Joins a moving crossbeam to its datum rail. Datum: rail centreline (x outward) and nozzle line (y rearward).

- Below: two rail blocks at x 0, y 20 and 100, each M4 on 26 x 26
- Above: beam, y 40 to 125, ending at x 15. Its M5 clearance holes are at (-57, 56), (4, 60), (-27, 100). Its 4 mm dowels, 6 proud, are at (0, 48) and (-54, 110); their distance may vary by 1. They set the beam square.
- Above: belt clamp, two M3 at (40 ± 12, 82), pull 200 N along y
- Above: mirror post, M6 at (80, 15), adjustable 5 either way along y
- Above: sensor, M3 at (-78 ± 5.5, -13.5)
- Below: drag-chain bracket, M4 at (80 ± 12, 110); two 6 mm and two 4 mm leads rise at (80, 62)
- Moves at 5 m/s²; keep it light
- 300 a year

Blocks below and beam above both need a flat seat, so the plate is 6061, milled on both faces to 8 mm. Aluminium keeps the moving mass down.

The beam covers some of the block screws. All eight heads therefore sink 4.2 into counterbores, which leaves 3.8 under them.

One dowel goes into a reamed 4.02 hole and fixes the position. The other goes into a slot 4.02 wide and 6 long that points at the first hole. It fixes the angle and still accepts a dowel distance 1 mm off. Two round holes would jam.

The M5 beam threads are in the plate, so the beam is screwed down from above. The mirror post gets a slot 16.6 x 6.6 for its 5 mm either way. A 22 mm hole passes the leads. An ear at the front inner corner reaches out to the sensor.

The part in FreeCAD (millimetres):

```python
"""Right end plate. The datum side, which takes the Y chain. One of the beam's dowels places it in a reamed hole, the other squares it in a slot.

x counts from the machine's middle, so the rail's centreline lies at x = 830; y counts from the nozzle line, z from the plate's underside."""

import math
import FreeCAD as App
import Part
from FreeCAD import Vector

Z = Vector(0, 0, 1)
LEFT, RIGHT = SIDES = (-1, 1)
CLEAR = {3: 3.4, 4: 4.5, 5: 5.5, 6: 6.6, 8: 9, 16: 17.5}  # ISO 273 clearance holes
SINK_D = 8
SINK = 4.2
WAYS = [(935, 120), (910, 560), (965, 1110)]
BLOCK_HOLES = 26
Y_RAIL_X = 830
END_X, END_Y, END_T, Y_BLOCKS = (765, 955), (-3, 125), 8, (20, 100)
EAR_X, EAR_Y = (740, 800), (-20, 15)  # the end plate's ear for the home sensor
BEAM_SCREWS, BEAM_DOWELS = [(773, 56), (834, 60), (803, 100)], [(776, 110), (830, 48)]
DOWEL_SLOT_L, DOWEL_LINE = 6, Vector(*BEAM_DOWELS[1]) - Vector(*BEAM_DOWELS[0])  # the first dowel's slot points at the second dowel
DOWEL_SLOT_TURN = math.degrees(math.atan2(DOWEL_LINE.y, DOWEL_LINE.x))
SENSOR_HOLES = [(31, -5.5), (31, 5.5)]
X_SENSOR = (752, 17.5)
Y_CHAIN = {"bracket": 30, "screw": 4, "holes": [(0, -12), (0, 12)]}  # drag chain 15 x 40 inside
Y_CHAIN_X = WAYS[1][0]
END_WAY = (Y_CHAIN_X, 62, 22)  # x, y and diameter of the cable way
JAW_SCREW = 12
Y_JAW_Y = 82
Y_BELT_X = 870
DOWEL_D = 4
RAY_X = 925
SHIFT = 5  # the slot lets the mirror post move so far either way
STAND_OUT = 21


def corners(w, x=0, y=0):
    return [(x + u * w / 2, y + v * w / 2) for u, v in ((-1, -1), (1, -1), (1, 1), (-1, 1))]


def prism(outline, height, radius):
    """Extrudes an outline along z and rounds its corners."""
    points = [Vector(x, y, 0) for x, y in outline]
    solid = Part.Face(Part.makePolygon(points + points[:1])).extrude(Z * height)
    upright = [e for e in solid.Edges if e.BoundBox.ZLength > height / 2]
    return solid.makeFillet(radius, upright)


def holes(points, d, depth, bottom=0):
    return [Part.makeCylinder(d / 2, depth, Vector(x, y, bottom)) for x, y in points]


def slot(point, length, width, depth, turn=0):
    """A slot along x, or turned from it."""
    r, a = width / 2, (length - width) / 2
    outline = Part.Wire([
        Part.LineSegment(Vector(-a, -r, 0), Vector(a, -r, 0)).toShape(),
        Part.Arc(Vector(a, -r, 0), Vector(a + r, 0, 0), Vector(a, r, 0)).toShape(),
        Part.LineSegment(Vector(a, r, 0), Vector(-a, r, 0)).toShape(),
        Part.Arc(Vector(-a, r, 0), Vector(-a - r, 0, 0), Vector(-a, -r, 0)).toShape(),
    ])
    solid = Part.Face(outline).extrude(Z * depth)
    solid.Placement = App.Placement(Vector(point[0], point[1], 0), App.Rotation(Z, turn))
    return solid


def post_under(side):
    """The foot of the mirror that turns the ray along the beam."""
    back = Vector(side, -1, 0).normalize()
    foot = Vector(side * RAY_X, 0, 0) - back * STAND_OUT
    return foot.x, foot.y


END_BRACKET = (Y_CHAIN_X, END_Y[1] - Y_CHAIN["bracket"] / 2)
Y_BLOCK_SCREWS = [p for y in Y_BLOCKS for p in corners(BLOCK_HOLES, Y_RAIL_X, y)]


def end_plate():
    (inner, outer), (front, back) = END_X, END_Y
    ear = [(inner, EAR_Y[1]), (EAR_X[0], EAR_Y[1]), (EAR_X[0], EAR_Y[0]), (inner, EAR_Y[0]), (EAR_X[1], front)]
    plate = prism([*ear, (outer, front), (outer, back), (inner, back)], END_T, 5)
    plate = plate.cut(holes(Y_BLOCK_SCREWS, CLEAR[4], END_T))
    plate = plate.cut(holes(Y_BLOCK_SCREWS, SINK_D, SINK, END_T - SINK))
    plate = plate.cut(holes(BEAM_SCREWS, 5, END_T))
    plate = plate.cut(holes([(Y_BELT_X + s * JAW_SCREW, Y_JAW_Y) for s in SIDES] + [(X_SENSOR[0] + v, X_SENSOR[1] - u) for u, v in SENSOR_HOLES], 3, END_T))
    return plate.cut(slot(post_under(RIGHT), CLEAR[6] + 2 * SHIFT, CLEAR[6], END_T, 90))


plate = end_plate()
plate = plate.cut(holes([END_WAY[:2]], END_WAY[2], END_T))
plate = plate.cut(holes(BEAM_DOWELS[1:], DOWEL_D + 0.02, END_T))
plate = plate.cut(slot(BEAM_DOWELS[0], DOWEL_SLOT_L, DOWEL_D + 0.02, END_T, DOWEL_SLOT_TURN))
# the bracket's x runs along the plate's y
plate = plate.cut(holes([(END_BRACKET[0] + v, END_BRACKET[1] + u) for u, v in Y_CHAIN["holes"]], Y_CHAIN["screw"], END_T))

result = plate
Part.show(result)
```
